A tool drive at the end of a robot's arm needs a rainproof, non-conducting housing that also carries a camera. It splits at y = 0; design the +y half, 200 a year. The arm's flange is z = 0, the tool's rod runs along z, and the motor stands toward +x.

To be covered:
- gear case up to z = 50: 48 mm radius round the rod's axis, flat sides at y = ±42, end at x = 106; two M4 threads in its +y side at x = 44 and 76, z = 45
- motor, 42 mm across, at x = 63, up to z = 138
- rod socket, 46 mm across, up to z = 158, with a 36 mm rod going on through the roof

A round pad ends at z = 20, so start just above it.

The camera's body is 32 × 76 mm and 8 mm deep, its frame 40 × 84 mm. It sees 130° and must show the tool, on the rod's axis at z = 705. The tool's flange, 86 mm across, stands in between and ends at z = 566. The camera sits across the seam and is bonded to your half.

The camera decides the outline. Its frame needs a flat face 42 mm to each side, and a shell that only follows the gear case is too rounded at its end to offer that. From z = 86 upward the part over the motor therefore widens to y = 60.

The camera looks out of a slope that falls 35 mm over 50 mm at the outer end. From there the tool is about 45° off its axis, inside the 65° it sees to each side. But the tool's flange hides the rod's axis: at z = 705 the camera sees only what stands about 27 mm or more out toward +x, so the tool's near side and not its middle. As drawn, the camera therefore misses its need. The slope must move out until the lens stands at least 174 mm from the rod's axis instead of 92; the tool is then about 52° off its axis, still inside the 65°.

The half is moulded in ASA with 2.5 mm walls, which weathers and insulates. The mould opens along y, and walls that run that way have 1° of draft. The window's long edges lean by 3°, so the mould can shut off there without a slide. Corners are R1.25 inside and R3.75 outside.

The housing runs from z = 20.5 to 162, just over the socket, with a 37 mm opening for the rod. Two 9 mm pads inside bridge the gap to the gear case, so the M4 screws don't bend the wall. The screws must be nylon, as steel ones would lead from the gear case out through the insulation.

Put together dry, the housing would let rain in. The halves only butt at the seam, the camera's frame just lies on the other half, and gaps stay open round the rod (0.5 mm) and round the gear case at the foot (0.4 to 1.4 mm). All of these are therefore filled with silicone at assembly, and the screws' heads are bedded in it. It is the neutral-curing kind, as the acetic one would corrode the gear case. Seam and foot get their beads before the halves close, the camera's frame and the rod afterwards. The silicone also holds the halves together above the screws, so they stay taped until it has cured. Whoever opens the housing has to cut it and seal the joints anew.

The part in CadQuery (millimetres):

```python
"""Wrist housing A. Seam, foot, camera frame, rod and screw heads are sealed with neutral-curing silicone at assembly."""

import math
import cadquery as cq

CLEAR = {3: 3.4, 4: 4.5, 5: 5.5, 6: 6.6, 8: 9}
GLUE = 0.1
COVER_DRAFT = 1
PAD_HEIGHT = 20
DRIVE_FLOOR = 3
CASE_HEIGHT = 27
CASE_Z = PAD_HEIGHT + DRIVE_FLOOR
CASE_TOP = CASE_Z + CASE_HEIGHT
CASE_R, CASE_END, CASE_HALF = 48, 106, 42
BOX_TOP, BOX_WALL, BOX_HALF, BOX_STEP, BOX_SLOPE = 162, 2.5, 60, 100, (50, 35)
CAMERA = (32, 76, 8)
ROD = 36


def creases(body, hollow):
    """The sharp edges that are hollow, or those that stand out."""
    solid, found = body.val(), []
    for edge in body.edges().vals():
        faces = edge.ancestors(solid, "Face").Faces()
        if len(faces) != 2:
            continue
        middle = edge.positionAt(0.5)
        first, last = [face.normalAt(middle).normalized() for face in faces]
        if first.cross(last).Length > 0.1:
            # just beside the edge there is material only if the edge is hollow
            beside = middle + (first - last).normalized() * 0.01
            if solid.isInside(beside) == hollow:
                found.append(edge)
    return found


BOX_SCREWS = [(x, 0) for x in (44, 76)]
BOX_FOOT, BOX_BACK = PAD_HEIGHT + 0.5, CASE_END + 1.4 + BOX_WALL
BOX_END = BOX_BACK + 7
CAMERA_AT = cq.Plane(
    origin=(BOX_END - BOX_SLOPE[0] / 2, 0, BOX_TOP - BOX_SLOPE[1] / 2),
    xDir=(BOX_SLOPE[0], 0, -BOX_SLOPE[1]),
    normal=(BOX_SLOPE[1], 0, BOX_SLOPE[0]),
)


def case_outline(z, grow=0, longer=0):
    """The half of the outline at -y."""
    r, half, end, corner = CASE_R + grow, CASE_HALF + grow, CASE_END + longer + grow, 8 + grow
    # centre of the 12 mm fillet between the round and the straight side
    x, y = math.sqrt((r + 12) ** 2 - (half + 12) ** 2), -(half + 12)
    return (
        cq.Workplane("XY", origin=(0, 0, z))
        .moveTo(-r, 0)
        .threePointArc((0, -r), (x * r / (r + 12), y * r / (r + 12)))
        .tangentArcPoint((x, -half), relative=False)
        .lineTo(end - corner, -half)
        .tangentArcPoint((end, corner - half), relative=False)
        .lineTo(end, 0)
        .close()
    )


def trimmed(body, origin, x_dir, inward):
    """Cuts off all that lies behind a plane."""
    outside = cq.Workplane(cq.Plane(origin, x_dir, inward * -1)).rect(800, 800).extrude(400)
    return body.cut(outside)


def drafted(depth, *outline):
    """A convex outline (x, z) drawn out along -y, with draft."""
    body = cq.Workplane("XY").box(400, depth, 400).translate((0, -depth / 2, 0))
    for (x0, z0), (x1, z1) in zip(outline, outline[1:] + outline[:1]):
        inward = cq.Vector(z0 - z1, 0, x1 - x0).normalized() + cq.Vector(0, math.tan(math.radians(COVER_DRAFT)), 0)
        body = trimmed(body, (x0, 0, z0), (x1 - x0, 0, z1 - z0), inward)
    return body


def box_body(inset):
    """Half of the black housing: a column round the rod and a lobe over the motor, wider at the top. It has draft away from the seam.
    Where walls meet, the inside radius is half a wall and the outside one a wall more."""
    grow, top, step = 0.4 + BOX_WALL - inset, BOX_TOP - inset, BOX_STEP - inset
    end, half, foot, corner = BOX_END - inset, BOX_HALF - inset, BOX_FOOT - 2 * inset, 9 - 0.6 * inset
    side_view = [
        (24 + inset, step - 14 + 2 * inset),
        (end, step - 14 + 2 * inset),
        (end, top - BOX_SLOPE[1] + 0.5 * inset),
        (end - BOX_SLOPE[0] + 0.7 * inset, top),
        (24 + inset, top),
    ]

    case = (
        case_outline(foot, grow, 1.2)
        .extrude(step + 1 - foot)
        .intersect(drafted(BOX_HALF, (-60, 0), (BOX_BACK - inset, 0), (BOX_BACK - inset, step), (-60, step)))
    )
    column = (
        cq.Workplane("XY", origin=(0, 0, BOX_STEP - 10))
        .circle(CASE_R + grow - 7)
        .extrude(90)
        .intersect(drafted(BOX_HALF, (-60, 0), (60, 0), (60, top), (-60, top)))
    )
    lobe = drafted(half, *side_view)
    for z, up in ((side_view[0][1], -1), (top, 1)):
        lobe = trimmed(lobe, (0, corner - half, z - up), (1, 0, 0), cq.Vector(0, 1, -up))
    body = case.union(column).union(lobe)

    highest = max(creases(body, True), key=lambda e: e.Center().z)
    body = body.newObject([highest]).fillet(BOX_WALL + inset)  # between column and lobe
    for hollow, radius in ((False, 1.5 * BOX_WALL - inset), (True, BOX_WALL / 2 + inset)):
        edges = [e for e in creases(body, hollow) if e.positionAt(0.5).y < -0.01 and e.positionAt(0.5).z > foot + 1]
        body = body.newObject(edges).fillet(radius)
    return body


def camera_window():
    """Its long edges lean by 3 degrees, where the mould shuts off."""
    width, length = CAMERA[0] / 2 + GLUE, CAMERA[1] / 2 + GLUE
    middle = width + length * math.tan(math.radians(3))
    return (
        cq.Workplane(CAMERA_AT)
        .polyline([(width, length), (-width, length), (-middle, 0), (-width, -length), (width, -length), (middle, 0)])
        .close()
    )


housing = box_body(0).cut(box_body(BOX_WALL)).mirror("XZ")
housing = housing.cut(camera_window().extrude(CAMERA[2], both=True))

rod_opening = cq.Workplane("XY", origin=(0, 0, BOX_TOP)).circle((ROD + 1) / 2).extrude(-(BOX_WALL + 1))
housing = housing.cut(rod_opening)

screws = cq.Workplane("XZ", origin=(0, CASE_HALF, CASE_TOP - 5)).pushPoints(BOX_SCREWS)
housing = housing.union(screws.circle(9 / 2).extrude(-1))
housing = housing.cut(screws.circle(CLEAR[4] / 2).extrude(-4))

result = housing
```
